Behind the deck of a microplate shaker this part covers the lid's hinge, keeps spilled liquid out of it, and stops the open lid at 95°. The hinge axis lies 12 mm above the housing's flat top and 17 mm in front of its rear edge; the lid's arm turns on it, 125 mm wide with a barrel of 10.5 mm radius, on 9 mm pivots held by steel brackets that stand 67.5 to 75.5 mm either side of the middle and rise 6.5 mm above the axis, and the lid's wires enter the housing 90 mm left of the middle, through a hole with a rim 5 mm high. The rest of the lid passes 15.3 mm from the axis, its sides start 1 mm inside the housing's edge and slope in at 20°, its flat back is 3 mm behind the axis when shut, 10 N at its front edge presses it on the stop with 2.3 N·m, 70% ethanol is used for wiping, and 1,500 are needed a year. The housing's top is 268 mm wide at 120 mm in front of its rear edge; from there its sides close in at 2.5° each toward rear corners of 56 mm radius. A gutter in it, 10 mm wide and 1 mm deep, runs from under the hinge axis to the rear edge, 45 mm left of the middle.

The brackets carry the lid, so this part only covers, dams and stops. That suits a moulding in flame-retardant ABS.

Two hollow cheeks hide the brackets and the wire entry. They round over the axis at 14.5 mm, which leaves at least 0.8 mm to the lid as it turns, and their ends continue the lid's 20° slope. Outer walls are 3 mm.

Between the cheeks a notch 125.6 mm wide takes the arm. In front of the barrel a lip 3.5 mm high holds back liquid that runs along the housing. Behind it a solid ledge is cut to the plane of the lid's back at 95°, so the two meet flat. It starts 11.3 mm behind the axis, and 2.3 / 0.0113 gives about 200 N at most, spread over some 125 mm. Liquid that still gets past the lip runs out under the ledge through the housing's gutter.

The pivots pass through slots that are open at the bottom. With these, and with the cheeks and screw bosses also cored from below, the mould simply opens and shuts. Two tapping screws from inside the housing leave the outside smooth.

The model, in CadQuery:

```python
"""Hinge seat, drawn in its place on the shaker: the origin is on the bench under the middle of the deck, y runs to the rear, and the housing's flat top is at z = 92."""

import math
import cadquery as cq

WALL, DRAFT = 3, 2.5
TOP = 92
REAR, HALF, SIDE_ANGLE = 120, 134, 2.5  # plan of the top face; its sides close in toward the rear
R_FRONT, R_REAR = 72, 56
HINGE_Y, HINGE_Z, LID_OPEN = 103, 104, 95
BARREL_R = 10.5
ARM_HALF = 62.5
SEAT_FRONT, CHEEK_R, LID_GAP, LIP_TOP = 87, 14.5, 0.8, 95.5
SEAT_SCREWS = [(-102, 97.5), (102, 97.5)]
LID_TOP, LID_FRONT, LID_BACK, LID_INSET, LID_SLOPE, LID_ROUND = 140, -136, 106, 1, 20, 40
PIVOT_D = 9
BRACKET_X = 67.5


def tan(angle):
    return math.tan(math.radians(angle))


def plan(inset, front):
    """The outline that housing, lid, hinge seat and base share, drawn in by inset."""
    side = [(HALF - y * tan(SIDE_ANGLE) - inset / math.cos(math.radians(SIDE_ANGLE)), y) for y in (front + inset, REAR - inset)]
    return (
        cq.Sketch()
        .polygon([*side, *[(-x, y) for x, y in side[::-1]], side[0]])
        .vertices("<Y")
        .fillet(R_FRONT - inset)
        .reset()
        .vertices(">Y")
        .fillet(R_REAR - inset)
        .reset()
    )


def pins(d, draft):
    """Upright rounds at the seat's screws, of diameter d at the foot, that widen upward by draft."""
    return (
        cq.Workplane("XY", origin=(0, 0, TOP))
        .pushPoints(SEAT_SCREWS)
        .circle(d / 2)
        .extrude(HINGE_Z + CHEEK_R - TOP, taper=-draft)
    )


def wedge(half, z, draft):
    """The slab x +- half at height z, which widens upward by draft."""
    side = [(half + (h - z) * tan(draft), h) for h in (z - 50, 160)]
    return (
        cq.Workplane("XZ")
        .polyline([*side, *[(-u, h) for u, h in side[::-1]]])
        .close()
        .extrude(200, both=True)
    )


def dome(inset):
    """The body that lid and hinge seat are cut from, or with inset the room in it."""
    return (
        cq.Workplane("XY", origin=(0, 0, TOP))
        .placeSketch(plan(LID_INSET + inset / math.cos(math.radians(LID_SLOPE)), LID_FRONT))
        .extrude(LID_TOP - TOP - inset, taper=LID_SLOPE)
        .faces(">Z")
        .edges()
        .fillet(LID_ROUND - inset)
    )


def hump(grow):
    """The hinge seat's side view, right across: a slope from the housing that rounds over the hinge axis."""
    axis, foot = (HINGE_Y, HINGE_Z), (SEAT_FRONT, TOP)
    lean = math.degrees(math.atan2(axis[1] - foot[1], axis[0] - foot[0]) + math.asin(CHEEK_R / math.dist(axis, foot)))
    r = CHEEK_R + grow
    front, crown, back = [
        (HINGE_Y + r * math.cos(math.radians(a)), HINGE_Z + r * math.sin(math.radians(a))) for a in (90 + lean, 90, 25)
    ]
    return (
        cq.Workplane("YZ")
        .moveTo(*front)
        .threePointArc(crown, back)
        .lineTo(back[0] + (back[1] - TOP) * tan(25), TOP)
        .lineTo(front[0] - (front[1] - TOP) / tan(lean), TOP)
        .close()
        .extrude(HALF + 20, both=True)
    )


def shell_room(inset):
    """The hinge seat's full shape, drawn in by inset."""
    return dome(inset).intersect(hump(-inset))


def behind_lid():
    """All that lies behind the lid's flat back, which is also its stop face."""
    return (
        cq.Workplane("XY")
        .box(400, 60, 120, centered=(True, False, True))
        .rotate((0, 0, 0), (1, 0, 0), 1)
        .translate((0, LID_BACK, HINGE_Z + CHEEK_R))
    )


def seat_body():
    """The hinge seat's outside: two cheeks, a low lip in front of the barrel, and behind it the ledge that stops the lid."""
    ledge_y = HINGE_Y + BARREL_R + LID_GAP
    open_lid = behind_lid().rotate((0, HINGE_Y, HINGE_Z), (1, HINGE_Y, HINGE_Z), -LID_OPEN)
    ledge = (
        cq.Workplane("YZ")
        .polyline([(ledge_y - 0.1, TOP), (REAR, TOP), (REAR, HINGE_Z), (ledge_y + 0.1, HINGE_Z)])
        .close()
        .extrude(HALF, both=True)
        .intersect(open_lid)
    )
    lip = (
        cq.Workplane("YZ")
        .polyline([(SEAT_FRONT - 1, TOP), (SEAT_FRONT + 4.5, TOP), (SEAT_FRONT + 4.2, LIP_TOP), (SEAT_FRONT - 1, LIP_TOP)])
        .close()
        .extrude(HALF, both=True)
    )
    notch = wedge(ARM_HALF + 0.3, TOP, DRAFT).cut(ledge).cut(lip)
    return shell_room(0).cut(notch)


room = shell_room(WALL)
seat = (
    seat_body()
    .cut(room.cut(wedge(ARM_HALF + 2.8, TOP, DRAFT)))
    .union(pins(6.5, 0.7).intersect(shell_room(WALL / 2)))
    .cut(pins(2.5, -0.6).intersect(room))
)

# the pivots pass through slots behind the barrel's ends
slot_half, slot_height = (PIVOT_D + 1.6) / 2, HINGE_Z - TOP + PIVOT_D / 2 + 0.6
slot_top = slot_half - slot_height / tan(89)
slots = (
    cq.Workplane("YZ", origin=(0, HINGE_Y, TOP))
    .polyline([(-slot_half, 0), (slot_half, 0), (slot_top, slot_height), (-slot_top, slot_height)])
    .close()
    .extrude(BRACKET_X, both=True)
)

result = seat.cut(slots)
```
